Each rear wheel of our hospital cart carrier turns on two 6206 ball bearings, 30 × 62 × 16, whose outer faces are 64 mm apart. A nut on the fixed 30 mm axle clamps both inner rings with up to 20 kN. We need the piece between those inner rings, so that the clamping force does not pass through the balls. The inner rings are about 40 mm across at their faces, and the wheel's hub is bored 54 mm between the bearings. The piece stands still while the hub turns round it. The bearings are sealed, and the floors are mopped daily. We need 120 a year.

The length follows from the bearings: 64 − 2 × 16 = 32 mm. It has to match the distance between the outer rings' seats: if it is shorter, the nut presses the inner rings together through the balls. The ±0.3 mm usual for a turned length is too coarse for that, so both ends are faced square, to a length 0 to 0.05 mm over the distance measured in the hub.

A plain sleeve turned from S235 tube is enough. The bore is 30.2 mm and slides over the axle without locating on it. The outside is 38 mm, which stays on the inner rings' faces, clear of the seals, and leaves 8 mm to the turning hub.

Chamfers of 0.5 mm keep burrs off the bearing faces. They leave an end face of 31.2 to 37 mm, or 311 mm². At 20 kN that is 64 MPa, well below the steel's 235 MPa yield. Zinc plating covers the damp.

CAD program (CadQuery, mm):

```python
"""Wheel spacer."""

import cadquery as cq

REAR_HUB_L = 64
AXLE_D = 30
BEARING_6206 = (30, 62, 16)

outer = 38
inner = AXLE_D + 0.2
length = REAR_HUB_L - 2 * BEARING_6206[2]

result = (
    cq.Workplane("XY")
    .circle(outer / 2)
    .circle(inner / 2)
    .extrude(length)
    .edges("%CIRCLE")
    .chamfer(0.5)
)
```
